Resin bottles for our printer need a grip on their base end. In the machine the bottle hangs mouth down and the grip is on top; on the bench it is turned over and stands on the same piece.

It is glued to a flat round shoulder, which is the datum. The shoulder's edge is 88.9 mm in diameter. On it stands a locating ring, 86.7 mm outside and 2.5 mm high. Inside the ring, at the centre, is the bottle's air valve: air must get to it whenever resin flows out, and the space above it has to stay open.

Keep the radius under 52 mm because of the back plate beside it. Upwards there is 100 mm and more.

Loads: a full bottle of about 1.8 kg, lifted by wet gloves or set down hard. 300 pieces a year.

A hollow cap does all three jobs: grip, foot and air space. I mould it in ABS, which takes being set down hard and glues well. It is parted at its open mouth, with 1 degree of draft inside and out, so the tool needs no slides.

The cap is 91 mm in diameter at the mouth and 31 mm high, enough for fingers to close round. Walls and crown are 2 mm thick. The mouth is 87 mm inside and slips over the 86.7 mm ring, which centres it while the glue sets.

The crown is flat, with a 3 mm radius at its edge, so about 84 mm of its width stands on the bench. In its middle a 2 mm hole lets air into the space over the valve, yet is small enough to keep most splashes out.

CAD program (OpenSCAD, mm):

```openscad
// Vent cap. The cartridge's grip, and its foot when upright. Air reaches the valve through the hole in its crown.

$fn = 180;

VENT_ZS = [549, 599, 630];
VENT_D = 91;
VENT_WALL = 2;
DRAFT = 1;  // degrees, on moulded walls
LEAN = tan(DRAFT);

r = VENT_D / 2;
top = VENT_ZS[2] - VENT_ZS[1];
under = top - VENT_WALL;

function unit(v) = v / norm(v);

// The arc that rounds corner p, on the way from a to b.
function bend(a, p, b, radius, steps = 24) =
    let (
        u = unit(a - p),
        v = unit(b - p),
        half = acos(u * v) / 2,
        centre = p + unit(u + v) * radius / sin(half),
        start = p + u * radius / tan(half) - centre,
        sweep = -sign(cross(u, v)) * (180 - 2 * half)
    )
    [for (k = [0 : steps])
        let (t = sweep * k / steps)
        centre + [start.x * cos(t) - start.y * sin(t), start.x * sin(t) + start.y * cos(t)]];

module cap() {
    foot_inner = [r - VENT_WALL, 0];
    foot_outer = [r, 0];
    crown_outer = [r - LEAN * top, top];
    hole_top = [1, top];
    hole_under = [1.1, under];
    crown_inner = [r - VENT_WALL - LEAN * under, under];

    rotate_extrude()
        polygon(concat(
            [foot_inner, foot_outer],
            bend(foot_outer, crown_outer, hole_top, 3),
            [hole_top, hole_under],
            bend(hole_under, crown_inner, foot_inner, 1)
        ));
}

cap();
```
